Three layers of an injection mould's moving half must go back in line each time it is stripped for service. Dowels do this; screws alongside them clamp the stack.

- From bottom to top, a dowel passes through a 15 mm deep seat in the bottom plate, a 105 mm high spacer and a 15 mm deep seat in the block above. All three bores are 20 mm, with small lead-ins.
- The upper seat is blind. The lower one has a 6.6 mm vent to the outside.
- The dowel must go in by hand and must never hold the layers apart.
- Air and oil must not be trapped in the upper seat.
- If the screws slacken, one dowel carries up to 1 kN across its axis.
- Quantity: 400 a year.

One dowel through all three layers lines them up together, where separate short pins would add their errors.

The bores and seats add up to 135 mm. I make the dowel 134.6 mm, so it can never carry the clamping load, and the closed seats keep it from falling out. The outside is 19.98 mm, 0.02 mm smaller than the bores, which allows fitting by hand.

A 12 mm bore right through gives air and oil in the blind upper seat a way down to the vent. The wall left is 4 mm, an area of about 200 mm², so 1 kN gives only 5 MPa in shear.

It is turned from C45, hardened to 45 HRC and ground outside, so that repeated fitting does not score it. The ends have 1 mm chamfers to find the bores.

The part in build123d (millimetres):

```python
"""Tubular dowel."""

from build123d import *

SPACER_H = 105
SLIP = 0.02
END_PLAY = 0.4
BREAK = 1
DOWEL_D = 20
DOWEL_BORE = 12
DOWEL_SEAT = 15
DOWEL_L = SPACER_H + 2 * DOWEL_SEAT - END_PLAY
UP = (Align.CENTER, Align.CENTER, Align.MIN)


def rims(part, *levels):
    return [edge for level in levels for edge in part.edges().group_by(Axis.Z)[level]]


with BuildPart() as part:
    Cylinder((DOWEL_D - SLIP) / 2, DOWEL_L, align=UP)
    chamfer(rims(part, 0, -1), BREAK)
    Hole(DOWEL_BORE / 2)

result = part.part
```
